A climbing robot needs a suspension between its chassis and a 15 g unit that shakes with 2 N at 200 Hz: about 0.4 N/mm along Z, with 9.5 mm of travel one way and 0.3 mm the other, no rattle, and every resonance well under 200 Hz. From the centre, the chassis offers six bosses of 4.8 mm for 2.2 mm screws at (0, ±22) and (±20, ±11.3), in a recess that ends at X ±23.3 and is open at the chassis's flanks, which run from (±23, ±12.8) to (0, ±25.8) and are rounded there by 3 mm, and the shaking unit clamps a cross of 5.4 mm bars with M2 studs at (0, ±6.75), a 2 mm peg at (5, 0) and a 2.2 mm screw at (-5, 0). Ten a year, used indoors.

Anything that slides would rattle at 200 Hz, so guide and spring are one flat plate. It is 2 mm acetal, cut on the laser. Thin steel of equal axial stiffness would be far stiffer sideways, which would bring those resonances up to the shaking frequency.

A frame takes the six screws and a cross in the middle takes the studs. Between them run two arms, each wound half round the plate, because 9.5 mm of travel needs length. They are 2 mm wide, and 2.2 mm on the first leg, which twists most. At the root each arm flares to 3.6 mm and runs straight in under its screw; the frame's end bars are only 1.2 mm wide to make room for that. Where arms, frame and cross meet, the corners have a 0.8 mm radius.

I estimate 0.42 N/mm, which puts the axial resonance of 15 g near 27 Hz, and about 1.2% strain at full travel. Both are to be tested.

CAD program (build123d, mm):

```python
"""Flat spring."""

import math
from build123d import *

SIDES = RIGHT, LEFT = (1, -1)
SHOULDER_X = 23
SHOULDER_Y = 12.8
POINT_Y = 25.8
POINT_R = 3
BOSS_D = 4.8
FLANK = math.degrees(math.atan2(POINT_Y - SHOULDER_Y, SHOULDER_X))  # of the chassis's flanks, to the X axis
SPRING_T = 2
SPRING_LIP = 0.5  # stands out beyond the chassis's flanks
FRAME_W = 2.4  # along the flanks
FRAME_END_W = 1.2  # the end bars are slim, so that each arm's root runs straight in under its screw
SPRING_ARM_W = 2
SPRING_ARM_X = (14.5, 17.6)  # its first and its last leg
SPRING_ARM_Y = 18.2  # between them it runs parallel to the chassis's flanks, to this point
SPRING_ARM_R = 4
SPRING_SWELL = 0.2  # the first leg, which twists most, is this much wider on its inner side
SPRING_FLARE = 1.6
SPRING_ROOT_R = 0.8
PLATFORM_W = 5.4  # of the bars of its cross
SPRING_SCREWS = [(0, 22), (0, -22), *[(a * 20, b * 11.3) for a in SIDES for b in SIDES]]
CLEAR_D = 2.4  # for the 2.2 mm screws
M2_CLEAR = 2.2
STUD_PITCH = 13.5
STUDS = [(0, side * STUD_PITCH / 2) for side in SIDES]
YOKE_PIN_X = 5  # the shaking unit's peg is on one side and its screw on the other


def all_round(quarter):
    """A closed outline from its corners in the first quadrant."""
    half = [*quarter, *[(-x, y) for x, y in reversed(quarter) if x]]
    return [*half, *[(x, -y) for x, y in reversed(half)]]


def platform():
    """The cross that the shaking unit clamps: studs along Y, peg and screw along X."""
    with BuildSketch() as cross:
        SlotCenterToCenter(STUD_PITCH, PLATFORM_W, rotation=90)
        SlotCenterToCenter(2 * YOKE_PIN_X, PLATFORM_W)
        fillet(cross.vertices().filter_by(lambda v: math.hypot(v.X, v.Y) < YOKE_PIN_X), SPRING_ROOT_R)
    return cross.sketch


def platform_holes():
    with BuildSketch() as holes:
        with Locations(*STUDS, (YOKE_PIN_X, 0)):
            Circle(M2_CLEAR / 2)
        with Locations((-YOKE_PIN_X, 0)):
            Circle(CLEAR_D / 2)
    return holes.sketch


def sharp_corners(plate):
    """The upright edges at which two walls meet at an angle."""
    walls = plate.faces().filter_by(Plane.XY, reverse=True)
    normals = lambda edge: [wall.normal_at(edge.center()) for wall in walls if edge in wall.edges()]
    return plate.edges().filter_by(Axis.Z).filter_by(lambda edge: normals(edge)[0].get_angle(normals(edge)[-1]) > 5)


slope, lip = math.tan(math.radians(FLANK)), SPRING_LIP / math.cos(math.radians(FLANK))
outline = all_round([(SHOULDER_X, SHOULDER_Y + lip), (0, POINT_Y + lip)])
first, last = SPRING_ARM_X
cross, holes = platform(), platform_holes()
with BuildSketch() as one_arm:
    for x in (first, first - SPRING_SWELL):
        with BuildLine():
            FilletPolyline((0, 0), (x, 0), (x, SPRING_ARM_Y - x * slope), (0, SPRING_ARM_Y), (-last, SPRING_ARM_Y - last * slope), (-last, -POINT_Y), radius=SPRING_ARM_R)
            offset(amount=SPRING_ARM_W / 2, side=Side.BOTH)
        make_face()
    edge, root = -last - SPRING_ARM_W / 2, SPRING_SCREWS[-1][1] + BOSS_D / 2  # it widens toward its root, which lies under a screw
    Polygon((-last, 0), (edge, 0), (edge - SPRING_FLARE, root), (-SHOULDER_X, root), (-SHOULDER_X, -POINT_Y), (-last, -POINT_Y), align=None)
with BuildSketch() as windows:
    point, end = POINT_Y + lip - FRAME_W / math.cos(math.radians(FLANK)), SHOULDER_X - FRAME_END_W
    Polygon(*all_round([(end, point - end * slope), (0, point)]), align=None)
    with Locations(*SPRING_SCREWS):
        Circle(BOSS_D / 2, mode=Mode.SUBTRACT)
    add(cross, mode=Mode.SUBTRACT)
    with PolarLocations(0, 2):
        add(one_arm.sketch, mode=Mode.SUBTRACT)
with BuildPart() as spring:
    with BuildSketch() as plate:
        Polygon(*outline, align=None)
        fillet(plate.vertices().filter_by(lambda v: abs(v.X) > 1), 1)
        fillet(plate.vertices().filter_by(lambda v: abs(v.X) < 1), POINT_R + SPRING_LIP)
        add([windows.sketch, holes], mode=Mode.SUBTRACT)
        with Locations(*SPRING_SCREWS):
            Circle(CLEAR_D / 2, mode=Mode.SUBTRACT)
    extrude(amount=SPRING_T)
    fillet(sharp_corners(spring), SPRING_ROOT_R)

result = spring.part
```
